A clear acrylic guard, 4 mm thick, covers the moving syringes of a pump station, but its two ends are open. Close them so that nobody can put a finger in from the side, and keep the syringes visible.

Measure forward from the pump's front panel, and upward from the station's base. The guard's inner face runs straight up, 52 mm in front of the panel, from height 225 to 479. It then slopes back to 14 mm in front at height 528, and from there runs level to the panel. Its bends have an inside radius of 10 mm. The guard comes off as one piece with its ends, and must not scrape the panel.

Expect a hand's push of 50 N and some solvent vapour. Two a machine, 40 a year.

The ends must be clear and become one piece with an acrylic guard, so I use the same 4 mm acrylic and bond it with solvent cement, without screws or brackets.

The outline follows the guard's inner face, with 10 mm corners that match its bends, so the cheek drops inside and touches along the whole edge. That bond is about 330 mm long and 4 mm wide. A push of 50 N at the free rear edge bends it, with a lever of 51.5 mm. Halfway up, some 100 mm of the bond share the load: 50 × 51.5 / (100 × 4² / 6) = 9.7 MPa. At the lower corner only about 50 mm do, which makes 19 MPa.

A solvent joint breaks at roughly 20 MPa or less, so as drawn the lower corner has no margin. Before the guard is made, each end needs a clear acrylic strip, 10 × 10 × 240 mm, cemented into the inside corner between cheek and guard, from the bottom edge up. The joint on the guard is then 14 mm wide, and the same push loads it with 50 × 51.5 / (50 × 14² / 6) = 1.6 MPa. The sheet beside the strip still sees up to 19 MPa, but solid acrylic bears about 70.

The rear edge is straight and stops 0.5 mm short of the panel. It lifts off without scraping, and the gap is far too narrow for a finger. The bottom edge ends level with the guard, at height 225. The flat piece, 51.5 × 303 mm, is laser cut and needs no bending, and the same piece fits both ends. The laser leaves its edges in tension, and solvent would craze them, so the piece is annealed at 80 °C for at least two hours and cooled slowly before it is cemented.

CAD program (CadQuery, mm):

```python
"""Guard cheek. Forward is -y, and the panel's front lies on y = -6; z counts up from the underside of the station's base, and x = 0 is the middle of the cheek's thickness."""

import cadquery as cq

PUMP_HIGH = 528
PUMP_FRONT_T = 6
GUARD_T = 4
GUARD_LINE = [(-62, 225), (-62, 480), (-22, PUMP_HIGH + GUARD_T), (40, PUMP_HIGH + GUARD_T)]


def beside(line, distance):
    """The line that runs at that distance on the right of another."""
    points = [cq.Vector(*p) for p in line]
    normals = [cq.Vector((b - a).y, -(b - a).x).normalized() for a, b in zip(points, points[1:])]
    pairs = zip(points, normals[:1] + normals, normals + normals[-1:])
    return [(p + (m + n) * (distance / (1 + m.dot(n)))).toTuple()[:2] for p, m, n in pairs]


low, knee, top, _ = beside(GUARD_LINE, GUARD_T)
rear = -PUMP_FRONT_T - 0.5
cheek = (
    cq.Workplane("YZ")
    .workplane(offset=-GUARD_T / 2)
    .polyline([low, knee, top, (rear, top[1]), (rear, low[1])])
    .close()
    .extrude(GUARD_T)
)
for corner in (knee, top):
    cheek = cheek.edges(cq.selectors.NearestToPointSelector((0, *corner))).fillet(10)

result = cheek
```
